- Closes the opening through which a carriage's axle is fitted into its grease-filled gear case, and holds the axle's outer bearing and seal.
- Datum: axle centre line, y outward from the carriage's middle.
- Gear case: 43 bore, outer face at y 39.5, three M4 threads 120° apart on radius 26.
- Bearing: 28 outside, 8 wide, from y 27 to 35. The axle's other bearing locates it endways; this one must not be squeezed.
- Shaft seal: 28 outside, from y 36 to 42.
- A collar on the axle, 24 across, reaches out to y 26.5.
- A wheel turns from y 44.5 outward. Its hub, 17 across, reaches in to the bearing at y 35, and the seal runs on it.
- Load: up to 100 N across the axle. Grease inside, slag dust outside.
- 400 needed yearly.

All its working faces are round about one axis, so it is turned from 6061 bar, with bearing bore and pilot on the same centre. The pilot is 42.97 in the 43 bore. A groove 39.7 across takes a 2 mm O-ring, squeezed to 1.65, to keep the grease in.

The 28 bore holds both bearing and seal. Its shoulder lies at y 26.8, which leaves the bearing 0.2 of room. Inside the shoulder the bore is 25, to pass the 24 collar.

The flange is 63 across and 4.5 thick. It ends at y 44, only 0.5 short of the wheel, so screw heads can't stand proud. The three holes are therefore countersunk to 9.2, which leaves about 2 mm of flange under the cones.

The model, in FreeCAD:

```python
"""Bearing carrier. Closes the gear case's far side, and holds the axle's far bearing and seal. Z is y.."""

import math
import FreeCAD as App
import Part
from FreeCAD import Vector

AXLE_BEARING_Y = 27
AXLE_FLOAT = 0.2
CARRIER_Y, CARRIER_T, CARRIER_BORE, CARRIER_D, CARRIER_RING_Y = 39.5, 4.5, 43, 63, 32  # the axle goes in through this bore with its worm wheel and clutch
CARRIER_SCREWS, CARRIER_SCREW_R = (60, 180, 300), 26
Z = Vector(0, 0, 1)


def polar(r, angle):
    return r * math.cos(math.radians(angle)), r * math.sin(math.radians(angle))


def half_section(points):
    """Face in the XZ plane through points (r, z)."""
    corners = [Vector(r, 0, z) for r, z in points]
    return Part.Face(Part.makePolygon(corners + corners[:1]))


CARRIER_SCREWS_AT = [polar(CARRIER_SCREW_R, a) for a in CARRIER_SCREWS]

start, top = 25, CARRIER_Y + CARRIER_T
edge = 0.5  # chamfer of the corners, but for those of the ring's groove
spigot_r = (CARRIER_BORE - 0.03) / 2
groove_r = (CARRIER_BORE - 3.3) / 2
flange_r = CARRIER_D / 2
seat_r, seat_z = 28 / 2, AXLE_BEARING_Y - AXLE_FLOAT
lip_r = 25 / 2

BEARING_CARRIER = [
    # outside, upwards
    (spigot_r - edge, start),
    (spigot_r, start + edge),
    (spigot_r, CARRIER_RING_Y - 1.35),
    (groove_r, CARRIER_RING_Y - 1.35),
    (groove_r, CARRIER_RING_Y + 1.35),
    (spigot_r, CARRIER_RING_Y + 1.35),
    (spigot_r, CARRIER_Y),
    (flange_r - edge, CARRIER_Y),
    (flange_r, CARRIER_Y + edge),
    (flange_r, top - edge),
    (flange_r - edge, top),
    # inside, downwards
    (seat_r + edge, top),
    (seat_r, top - edge),
    (seat_r, seat_z),
    (lip_r + edge, seat_z),
    (lip_r, seat_z - edge),
    (lip_r, start + edge),
    (lip_r + edge, start),
]

carrier = half_section(BEARING_CARRIER).revolve(Vector(0, 0, 0), Z, 360)

# countersunk screw holes
d, sink = 4.5, 9.2
for u, v in CARRIER_SCREWS_AT:
    mouth = Vector(u, -v, top)
    carrier = carrier.cut(Part.makeCylinder(d / 2, CARRIER_T + 0.5, mouth, -Z))
    carrier = carrier.cut(Part.makeCone(sink / 2, d / 2, (sink - d) / 2, mouth, -Z))

result = carrier
Part.show(result)
```
